- Datum: the hotplate's axis, angles seen from above.
- The part lies between a 0.8 mm stainless plate and a 120 W ring heater (120 mm outside, 52 mm bore, open over a 38 mm wide gap at 90°) and must also warm the plate's middle and the gap, where there is no heater.
- Above: the plate's flat underside, 127 mm across.
- Studs pass down through it. Four M4 with 5.5 mm flanges at radius 43 mm, at 30, 150, 213 and 270°. Three M3 with 4.5 mm flanges: two at x ±12, y 43 mm, one at radius 41 mm, 303°. Flanges are 1 mm high.
- Magnets turn underneath to drive a stir bar above: at most 4 mm of thickness, nothing magnetic.
- Up to about 235 °C at the heater.
- 20,000 a year.

The unheated middle and the heater's gap set the thickness. Spread over the whole disc, 120 W is 9,600 W/m². From the heater's bore to the centre the temperature then falls by q r²/4kt = 9,600 × 0.026² / (4 × 220 × 0.003), about 2.5 K, for 3 mm of nearly pure aluminium. The stainless plate alone would fall by some 135 K. From the edges of the heater's gap to its middle the disc falls by q w²/2kt = 9,600 × 0.019² / (2 × 220 × 0.003), about 2.6 K, and somewhat more where gap and bore meet. Going thicker gains little and moves the magnets further from the bar.

Aluminium 1050 conducts well, is non-magnetic and blanks cleanly. A compound die cuts outline and holes in one stroke, so the disc stays flat, and tumbling takes off the burrs that would hold it away from plate and heater.

The disc is 126 mm across, 0.5 mm inside the plate's flat all round. Holes of 6.2 and 5.2 mm clear the stud flanges, so the disc lies on the plate and not on the welds.

The part in CadQuery (millimetres):

```python
"""Heat spreader."""

import math
import cadquery as cq


def polar(r, angle):
    return r * math.cos(math.radians(angle)), r * math.sin(math.radians(angle))


def both_sides(*points):
    return [(side * x, y) for x, y in points for side in (-1, 1)]


SPREADER_D, SPREADER_T = 126, 3
RING_R = 43  # middle of the heater ring
STUDS = [polar(RING_R, angle) for angle in (30, 150, 270)]
EARTH_ANGLE = 213
SENSOR_ANGLE = 303
EARTH_AT = polar(RING_R, EARTH_ANGLE)
CUTOUT_STUDS = both_sides((12, RING_R))
SENSOR_STUD = polar(RING_R - 2, SENSOR_ANGLE)
FLANGE_HOLE = 6.2
SHORT_STUD_HOLE = 5.2

result = (
    cq.Workplane("XY")
    .circle(SPREADER_D / 2)
    .extrude(SPREADER_T)
    .faces(">Z")
    .workplane(origin=(0, 0, SPREADER_T))
    .pushPoints([*STUDS, EARTH_AT])
    .hole(FLANGE_HOLE)
    .faces(">Z")
    .workplane(origin=(0, 0, SPREADER_T))
    .pushPoints([*CUTOUT_STUDS, SENSOR_STUD])
    .hole(SHORT_STUD_HOLE)
)
```
